Contact arm that earths one phase below a transformer's fuse in 10 kV switchgear.

- It stands out radially from a steel shaft Ø25.4, which has a cross hole threaded M12 right through. Distances are from the shaft's axis.
- The shaft swings it by 90° into a sprung jaw. The jaw is 26 wide along the arm, from 139 to 165, and its seat fits a rod of Ø12.7.
- The jaw grips both flanks as the arm comes in sideways. The arm may be up to 4 mm off.
- Current: what a 630 kVA transformer can feed back, about 1 kA for 3 s. None in normal service.
- It must be replaceable and must not work loose.
- Indoors, damp, 1,000 operations; 600 a year.

The jaw wants a Ø12.7 rod, and copper rod comes in that size, so only the ends are turned. A round arm also needs no setting of its angle when it is screwed in.

One end has an M12 thread from 22 mm beyond the shaft's axis to 9.7 mm on the near side, then a relief of Ø9.6, so that the thread doesn't stop the full rod short of the shaft. But the rod's shoulder can't take the tightening: it stands only 0.35 mm outside the thread, and the shaft is round, so it touches on two slivers, which crush before the thread is tight. Thread locker alone would keep the arm from turning, but press nothing together for the current. So a thin M12 nut, 6 mm high, on the shaft's far side draws the arm's thread hard against the shaft's. For that, the arm is screwed in to its shoulder and then turned back by a quarter turn; otherwise the shoulder would take the nut's pull instead of the thread. Thread locker goes under the nut only, so that the thread in the shaft stays bare for the current. The shaft's designer is asked for a flat under each nut, 1 mm deep and 22 mm long, because on the round a nut too would touch only on two short lines. The thread then stands about 4 mm out of the nut.

A smooth rod would give a spanner nothing to hold, so the arm has two flats, 10 mm across, from 20 to 30 mm off the axis. They hold it while the nut is tightened, and unscrew it when it is replaced. They lie well clear of the jaw and leave 112 mm². The relief is the smallest section, 72 mm²: 1 kA makes 14 A/mm², which warms it by only a few kelvin in 3 s.

The rod ends 162 mm from the axis with a 2 mm chamfer. That leaves about 21 mm of full contact in the jaw. Its last 30 mm are silver-plated, 8 µm thick, which keeps the contact good in damp air after long idle times; bare copper would tarnish there. The thread isn't plated, so that it keeps its fit.

The part in FreeCAD (millimetres):

```python
"""Earthing blade."""

import FreeCAD as App
import Part
from FreeCAD import Vector

UP = Vector(0, 0, 1)


def stepped(*steps, bore=0, lead=(0, 0)):
    """The profile of a shaft or sleeve from its steps (diameter, from, to); lead: the chamfers of its two ends."""
    (r0, z0), *middle, (r1, z1) = [(d / 2, z) for d, *ends in steps for z in ends]
    first = [(r0 - lead[0], z0), (r0, z0 + lead[0])] if lead[0] else [(r0, z0)]
    last = [(r1, z1 - lead[1]), (r1 - lead[1], z1)] if lead[1] else [(r1, z1)]
    return [(bore / 2, z0), *first, *middle, *last, (bore / 2, z1)]


EARTHER_D = 25.4
EARTH_ROD_D = 12.7
EARTH_ROD_L = 162
EARTH_ROD_THREAD = 12
EARTH_ROD_TAIL = 22  # the thread reaches so far beyond the shaft's axis, for a thin nut
SPANNER_FLATS = (10, 20, 30)  # across, from, to
EARTH_ROD = stepped((EARTH_ROD_THREAD, -EARTH_ROD_TAIL, EARTHER_D / 2 - 3), (9.6, EARTHER_D / 2 - 3, EARTHER_D / 2),
                    (EARTH_ROD_D, EARTHER_D / 2, EARTH_ROD_L), lead=(1.2, 2))


def turned(profile):
    """A profile of (radius, length along the axis), revolved about z."""
    points = [Vector(r, 0, z) for r, z in profile]
    half = Part.Face(Part.makePolygon(points + points[:1]))
    return half.revolve(Vector(0, 0, 0), UP, 360)


def two_flats(rod, across, z0, z1):
    """Two flats, square to x, on a piece that is turned about z."""
    for s in (-1, 1):
        rod = rod.cut(Part.makeBox(across, 2 * across, z1 - z0, Vector(s * across - across / 2, -across, z0)))
    return rod


result = two_flats(turned(EARTH_ROD), *SPANNER_FLATS)
Part.show(result)
```
